We need the air grille for a lockable server front cover, 30,000 a year. It keeps fingers out (no 8 mm ball may pass) while 28 l/s of air goes through at under 20 Pa.

Measure x from the cover's left end, depth back from the grille's front face, in millimetres. Windows run from x 44.5 to 212.5 and from 257 to 425. The rails are 36.3 apart. The grille goes in from behind, past four rail ledges at x 127.8 and 341.7; they stand 34.5 apart across the cover, with their front faces at depth 8.2. M3 screws hold it at x 41.5 and 217.9, 9.75 either side of the mid-line. Two brackets inside it, 33.5 wide, take 2 mm countersunk rivets through its sides at x 209.4 and 425, depth 4.8. The right bracket has its own M3 screws to the cover, at x 433.5, and holds that end of the grille. Keep clear of the lock up to x 35 and of bosses from x 430.7.

A flat hand pushes with 50 N. Indoor use.

Air wants open area and the hand wants stiffness, so this is a channel: 0.8 mm DC01 steel from a progressive die, coated black after bending. Hexagons of 5.4 mm at a pitch of 6.5 leave 1.1 mm webs, thicker than the sheet, and 69% open. Across corners they measure 6.2 mm.

The 8 mm flanges are the beams. The edge cells run through the bend and 2.2 mm down, leaving 5.8 mm. Over the longest span, 124 mm from screw to ledge, that gives at most 50 × 124/4 / (2 × 0.8 × 5.8²/6) = 173 MPa, against about 200. At the ledges, the cells stop at 1.5 mm to leave more flange.

Two cells stay shut for the round screw holes at x 217.9, which place the grille; slots at x 41.5 take up scatter. The webs are the weak spot: I expect them just to reach yield under the full push.

The part in FreeCAD (millimetres):

```python
"""Grille. Origin: on its front face, at the frame's left end."""

import FreeCAD as App
import Part
from FreeCAD import Vector
from math import cos, pi, tan

SHEET = 0.8
BEND_R = 0.4  # tight, to leave one thickness of flat between the whole cells and the bend
GRILLE_TOP, GRILLE_W, FLANGE_H, GRILLE_END = 13.2, 35.5, 8, 430.2
GRILLE_X = 37.5
CELL_AF, CELL_PITCH, FIRST_COLUMN, COLUMNS, ROWS = 5.4, 6.5, 49, 68, 5
COLUMN_PITCH = CELL_PITCH * cos(pi / 6)
EDGE_CELL_DEEP = 2.2  # the outermost cells run through the bend and this far down the flange
MID_COLUMNS, MID_CELL_DEEP = (14, 52), 1.5  # in the middle of each window the flange is left deeper
BRIDGE_COLUMN = 30
CELL_SIDE = CELL_AF * tan(pi / 6)
EDGE_CELL_Y = ROWS * CELL_PITCH / 2
RIVET_REACH = 8.5
RIVET_Z = 8.4
EAR_R = 1
RIVET_HOLE = 2.2
RIVET_HEAD = 3.2
SCREW_HOLE = 3.4
SCREW_SLOT = 4.4
SCREW_Y = 1.5 * CELL_PITCH
LEFT_SCREW_X, BRIDGE_SCREW_X, RIGHT_SCREW_X = 41.5, FIRST_COLUMN + BRIDGE_COLUMN * COLUMN_PITCH, 433.5
BRACKETS_X = (BRIDGE_SCREW_X, RIGHT_SCREW_X)
DOWN = Vector(0, 0, -1)
FACE_CUT = DOWN * (BEND_R + SHEET)


def both_sides(x, y):
    return [(x, y), (x, -y)]


def prism(points, direction):
    return Part.Face(Part.makePolygon(points + points[:1])).extrude(direction)


def rounded_bar(width, height, top, radius, start, end):
    """A bar along x, its two long top edges rounded."""
    bar = Part.makeBox(end - start, width, height, Vector(start, -width / 2, top - height))
    long_top_edges = [e for e in bar.Edges
                      if abs(e.CenterOfMass.z - top) < 1e-6 and abs(e.CenterOfMass.y) > width / 4]
    return bar.makeFillet(radius, long_top_edges)


def channel(width, height, radius, start, end):
    """A channel of the grille's sheet along x, open downward, its top at z = 0."""
    outside = rounded_bar(width, height, 0, radius + SHEET, start, end)
    inside = rounded_bar(width - 2 * SHEET, height, -SHEET, radius, start, end)
    return outside.cut(inside)


def cells():
    """The middles of the whole hexagons. Two under the bridge stay shut for its screws, as do the edge cells beside them"""
    spots = []
    for column in range(COLUMNS):
        rows = ROWS - 1 + column % 2
        ys = [(row - (rows - 1) / 2) * CELL_PITCH for row in range(rows)]
        spots += [(FIRST_COLUMN + column * COLUMN_PITCH, y) for y in ys if (column, abs(y)) != (BRIDGE_COLUMN, SCREW_Y)]
    return spots


def edge_cells():
    """Where the outermost cells lie, and how far down the flange each runs."""
    return [(FIRST_COLUMN + column * COLUMN_PITCH, MID_CELL_DEEP if column in MID_COLUMNS else EDGE_CELL_DEEP)
            for column in range(0, COLUMNS, 2) if column != BRIDGE_COLUMN]


def rivet_places(z):
    """On the outside of the grille's flanges, facing out."""
    return [(Vector(x - RIVET_REACH, side * GRILLE_W / 2, z), Vector(0, side, 0))
            for x in BRACKETS_X for side in (1, -1)]


def slot(x, y, length, width):
    """A slot along x, cut down through the face."""
    r, half = width / 2, (length - width) / 2
    right, left = x + half, x - half
    outline = [
        Part.Arc(Vector(right, y - r, 0), Vector(right + r, y, 0), Vector(right, y + r, 0)),
        Part.LineSegment(Vector(right, y + r, 0), Vector(left, y + r, 0)),
        Part.Arc(Vector(left, y + r, 0), Vector(left - r, y, 0), Vector(left, y - r, 0)),
        Part.LineSegment(Vector(left, y - r, 0), Vector(right, y - r, 0)),
    ]
    return Part.Face(Part.Wire([curve.toShape() for curve in outline])).extrude(FACE_CUT)


grille = channel(GRILLE_W, FLANGE_H, BEND_R, GRILLE_X, GRILLE_END)
ears = [e for e in grille.Edges if abs(e.CenterOfMass.z + FLANGE_H) < 1e-6 and e.Length < 2 * SHEET]
grille = grille.makeFillet(EAR_R, ears)

for place, out in rivet_places(RIVET_Z - GRILLE_TOP):
    hole = Part.makeCylinder(RIVET_HOLE / 2, 2 * SHEET, place, -out)
    head = Part.makeCone(RIVET_HEAD / 2, RIVET_HOLE / 2, (RIVET_HEAD - RIVET_HOLE) / 2, place, -out)
    grille = grille.cut([hole, head])

# The edge cells: their ends in the flanges, then their openings in the face and the bend
side_cuts = []
face_cuts = []
half = [(CELL_SIDE / 2, EDGE_CELL_Y - CELL_AF / 2), (CELL_SIDE, EDGE_CELL_Y), (CELL_SIDE, GRILLE_W)]
outline = half + [(-x, y) for x, y in reversed(half)]
for x, deep in edge_cells():
    end_half = CELL_SIDE - (deep - BEND_R - SHEET) / tan(pi / 3)
    side_cuts.append(prism([
        Vector(x - CELL_SIDE, -GRILLE_W, -BEND_R - SHEET),
        Vector(x + CELL_SIDE, -GRILLE_W, -BEND_R - SHEET),
        Vector(x + end_half, -GRILLE_W, -deep),
        Vector(x - end_half, -GRILLE_W, -deep),
    ], Vector(0, 2 * GRILLE_W, 0)))
    for side in (1, -1):
        face_cuts.append(prism([Vector(x + dx, side * y, 0) for dx, y in outline], FACE_CUT))
grille = grille.cut(side_cuts)
grille = grille.cut(face_cuts)

hexagon = prism([Vector(CELL_SIDE, 0, 0),
                 Vector(CELL_SIDE / 2, CELL_AF / 2, 0),
                 Vector(-CELL_SIDE / 2, CELL_AF / 2, 0),
                 Vector(-CELL_SIDE, 0, 0),
                 Vector(-CELL_SIDE / 2, -CELL_AF / 2, 0),
                 Vector(CELL_SIDE / 2, -CELL_AF / 2, 0)], FACE_CUT)
grille = grille.cut([hexagon.translated(Vector(x, y, 0)) for x, y in cells()])

# Round at the bridge, which places it; slots at the end take up the scatter of the lengths
grille = grille.cut([Part.makeCylinder(SCREW_HOLE / 2, BEND_R + SHEET, Vector(x, y, 0), DOWN)
                     for x, y in both_sides(BRIDGE_SCREW_X, SCREW_Y)])
grille = grille.cut([slot(x, y, SCREW_SLOT, SCREW_HOLE) for x, y in both_sides(LEFT_SCREW_X, SCREW_Y)])

result = grille
Part.show(result)
```
